One side of a racing quadcopter's cage has to hold a front and a rear arm at the right angle and keep two cover plates 30 mm apart. Measured from the cage's middle, the arms' centre planes lie at 45 degrees and meet the centre line 6.2 mm fore and aft. From those points along each arm, the 4 mm thick root starts at 26.5 mm and has 3 mm screws at 32.7 mm (11.8 mm above and below mid-height) and at 41 mm (mid-height). The root is a fork, open for up to 9.2 mm above and below mid-height. A separate 3 mm inner cheek on its other face holds the screws' threads, and bears on this part from 23.5 to 26.5 mm along the arm. Cover screws, M3 x 8 through 2 mm plates, sit 16.7 mm out and 22.1 mm fore and aft. Strap slots in the plates reach 13.1 mm out. Motor leads enter from the side. Each motor lifts with 14 N at 95.5 mm along its arm, and crashes add side knocks. We need 2,000 a year, left and right together.

Both arm angles should come from one piece of metal, not from screw clearance. So the two 3 mm outer cheeks, two posts and two rails are milled together from aluminium 7075-T6 bar, then anodised. The piece is symmetrical fore and aft and top to bottom, so it fits either side.

Each post is 4 mm wide like the arm, and its end face squares the arm's root. It is tapped M3 for 7 mm at both ends, which takes the 6 mm of screw that passes the plate. The rails start 13.3 mm out, clear of the strap slots, and are about 2 x 2 mm at the waist. The opening between them, 39 x 26 mm, admits the leads.

A side knock strains the corner between cheek and post, so a drilled 1.6 mm relief, 8 mm deep from each end, rounds it past the cheek's necks.

The model, in build123d:

```python
"""Side frame. Two outer cheeks, their posts and two rails in one piece; the origin is the middle of the cage."""

import math
from build123d import *

DIAGONAL = 200
SPREAD = 45  # arms to the centre line
REACH = 95.5  # station of the motor axis
MOTOR_X = REACH * math.sin(math.radians(SPREAD))
MOTOR_Y = math.sqrt((DIAGONAL / 2) ** 2 - MOTOR_X**2)
CROSSING = MOTOR_Y - REACH * math.cos(math.radians(SPREAD))
CAGE_H = 30
M3 = 3
M3_PITCH = 0.5
M3_CORE = M3 - M3_PITCH
M3_FIT = 3.1  # holes that locate their piece on its screws
PLAY = 0.1  # margin for picking edges and for the cone's overrun
RELIEF_D = 1.6  # drilled at the inside corner between cheek and post
FORK_END = 26.5  # both heels of the fork seat on the post here: they square the arm and share its sideways moment
ROOT_SHOULDER = 34.7
ROOT_NOSE = 44.2
ROOT_NOSE_H = 4.6
ROOT_SLOPE = (CAGE_H - ROOT_NOSE_H) / 2 / (ROOT_NOSE - ROOT_SHOULDER)
WINDOW_H = 18.4
WINDOW_TIP = 38.8
WINDOW_SHOULDER = WINDOW_TIP - WINDOW_H / 2 / ROOT_SLOPE
WINDOW_R = 1.8
ROOT_PAIR, ROOT_PAIR_PITCH, ROOT_SINGLE = 32.7, 23.6, 41
ROOT_HOLES = [(ROOT_PAIR, ROOT_PAIR_PITCH / 2), (ROOT_SINGLE, 0), (ROOT_PAIR, -ROOT_PAIR_PITCH / 2)]
CHEEK_T = 3
CHEEK_CHAMFER = 0.6
WINDOW_CHAMFER = 0.4
ARM_T = 4  # sheet sorted to within 0.05
WAIST = (15.4, 10.3)
HIP, HIP_R = (18.3, 13.3), 3
CORNER = (19.8, 23.5)  # the flank runs from the hip toward this point
POST_SCREW = (16.7, 22.1)
RAIL_T = 2
RAIL_IN = 13.3
RAIL_R = 2  # a cutter leaves the inside corners of the flank round
RAIL_CHAMFER = 0.3
SIDE_OPENING_L = 39
SIDE_OPENING_R = 2
CHAMFER_START = 23.5
CHAMFER_TIP = 0.3  # the cone that ends the chamfer has its point this far outside the edge
POST_THREAD, POST_DRILLED = 7, 9.5
NECK_RELIEF = 8  # depth of the drilled relief that rounds the corner between cheek and post, past the cheek's neck
DRILL_POINT = 140
STANDING = (Align.CENTER, Align.CENTER, Align.MIN)


def beside_arm(station, across):
    """Plan position by the rear right arm; across counts toward the outer cheek."""
    sin, cos = math.sin(math.radians(SPREAD)), math.cos(math.radians(SPREAD))
    return station * sin + across * cos, CROSSING + station * cos - across * sin


def meet(a, b, c, d):
    """Where the lines ab and cd cross."""
    t = ((c[0] - a[0]) * (d[1] - c[1]) - (c[1] - a[1]) * (d[0] - c[0])) / ((b[0] - a[0]) * (d[1] - c[1]) - (b[1] - a[1]) * (d[0] - c[0]))
    return a[0] + t * (b[0] - a[0]), a[1] + t * (b[1] - a[1])


def both_ends(half):
    """An upper half, and its mirror image on the way back."""
    return half + [(x, -y, r) for x, y, r in reversed(half) if y]


def rounded_polygon(corners):
    """A sketch through corners (x, y, radius)."""
    points = [c[:2] for c in corners]
    area = sum(a[0] * b[1] - b[0] * a[1] for a, b in zip(points, points[1:] + points[:1]))
    with BuildSketch() as shape:
        Polygon(*(points if area > 0 else points[::-1]), align=None)
        for x, y, radius in corners:
            if radius:
                fillet(shape.vertices().sort_by_distance((x, y, 0))[0], radius)
    return shape.sketch


def root_outline(back):
    return rounded_polygon(both_ends([(back, CAGE_H / 2, 0), (ROOT_SHOULDER, CAGE_H / 2, 0), (ROOT_NOSE, ROOT_NOSE_H / 2, 0)]))


def root_window():
    return rounded_polygon(both_ends([(FORK_END, WINDOW_H / 2, WINDOW_R), (WINDOW_SHOULDER, WINDOW_H / 2, WINDOW_R), (WINDOW_TIP, 0, WINDOW_R)]))


CHEEK_FACE = ARM_T / 2 + CHEEK_T
POST_FACE = -ARM_T / 2
NECK_RELIEF_AT = beside_arm(FORK_END, (ARM_T - RELIEF_D) / 2)
RAIL_END = meet(HIP, CORNER, beside_arm(0, CHEEK_FACE), beside_arm(REACH, CHEEK_FACE))
POST_HEEL = meet((RAIL_IN, 0), (RAIL_IN, 1), beside_arm(0, POST_FACE), beside_arm(REACH, POST_FACE))


def cheek_plane(end):
    """The middle plane of the rear (1) or front (-1) right arm, facing the outer cheek."""
    along, across = Vector(*beside_arm(1, 0)) - (0, CROSSING), Vector(*beside_arm(0, 1)) - (0, CROSSING)
    return Plane((0, end * CROSSING, 0), x_dir=(along.X, end * along.Y, 0), z_dir=(across.X, end * across.Y, 0))


def side_frame_plan():
    return rounded_polygon(both_ends([
        (*WAIST, RAIL_R), (*HIP, HIP_R), (*RAIL_END, RAIL_R), (*beside_arm(ROOT_NOSE, CHEEK_FACE), 0), (*beside_arm(ROOT_NOSE, ARM_T / 2), 0),
        (*beside_arm(FORK_END, ARM_T / 2), 0), (*beside_arm(FORK_END, POST_FACE), 0), (*POST_HEEL, 0)]))


def on_flank(edge):
    """Whether an edge of the side frame's plan lies along the outer face of a rail or cheek."""
    x, y, _ = edge @ 0.5
    return x > RAIL_IN + PLAY and cheek_plane(1).to_local_coords(Vector(x, abs(y))).Z > CHEEK_FACE - PLAY


def side_opening():
    return rounded_polygon([(u * SIDE_OPENING_L / 2, v * (CAGE_H / 2 - RAIL_T), SIDE_OPENING_R) for u, v in ((1, 1), (-1, 1), (-1, -1), (1, -1))])


def cheek_waste():
    """What is cut off an outer cheek: beyond its outline, the chamfer and the window. z counts from the arm's middle."""
    spare = 1
    with BuildPart() as keep:
        extrude(Plane.XY.offset(ARM_T / 2) * root_outline(0), amount=CHEEK_T)
        chamfer(keep.faces().sort_by(Axis.Z)[-1].edges(), CHEEK_CHAMFER)
        extrude(Plane.XY.offset(ARM_T / 2) * root_window(), amount=CHEEK_T, mode=Mode.SUBTRACT)
        chamfer(keep.faces().sort_by(Axis.Z)[-1].inner_wires()[0].edges(), WINDOW_CHAMFER)
    with BuildPart() as waste:
        with Locations((CHAMFER_START, 0, ARM_T / 2)):
            Box(ROOT_NOSE + spare - CHAMFER_START, CAGE_H + 2 * spare, CHEEK_T + spare, align=(Align.MIN, Align.CENTER, Align.MIN))
        add(keep.part, mode=Mode.SUBTRACT)
    return waste.part


run_out = CHEEK_CHAMFER + CHAMFER_TIP
with BuildPart() as frame:
    extrude(side_frame_plan(), amount=CAGE_H / 2, both=True)
    chamfer(frame.edges().filter_by(Plane.XY).filter_by(on_flank), RAIL_CHAMFER)
    extrude(Plane.YZ * side_opening(), amount=ROOT_NOSE, mode=Mode.SUBTRACT)
    for end in (1, -1):
        plane = cheek_plane(end)
        add(plane * cheek_waste(), mode=Mode.SUBTRACT)
        with Locations(*[plane.location * Pos(CHAMFER_START, edge * (CAGE_H / 2 + CHAMFER_TIP), CHEEK_FACE - run_out) for edge in (1, -1)]):
            Cone(0, run_out + PLAY, run_out + PLAY, align=STANDING, mode=Mode.SUBTRACT)
        with Locations(*[plane.location * Pos(x, y, ARM_T / 2) for x, y in ROOT_HOLES]):
            Cylinder(M3_FIT / 2, CHEEK_T, align=STANDING, mode=Mode.SUBTRACT)
    for face in (Plane.XY.offset(CAGE_H / 2), Plane.XY.reverse().offset(CAGE_H / 2)):
        for (x, y), d, depth in ((POST_SCREW, M3_CORE, POST_DRILLED), (NECK_RELIEF_AT, RELIEF_D, NECK_RELIEF)):
            mouths = [face.location * Pos(x, end * y) for end in (1, -1)]
            point = d / 2 / math.tan(math.radians(DRILL_POINT / 2))
            with Locations(*mouths):
                Hole(d / 2, depth)
            with Locations(*[mouth * Pos(0, 0, -depth - point) for mouth in mouths]):
                Cone(0, d / 2, point, align=STANDING, mode=Mode.SUBTRACT)
        with Locations(*[face.location * Pos(POST_SCREW[0], end * POST_SCREW[1]) for end in (1, -1)]):
            Hole(M3 / 2, POST_THREAD)

result = frame.part
```
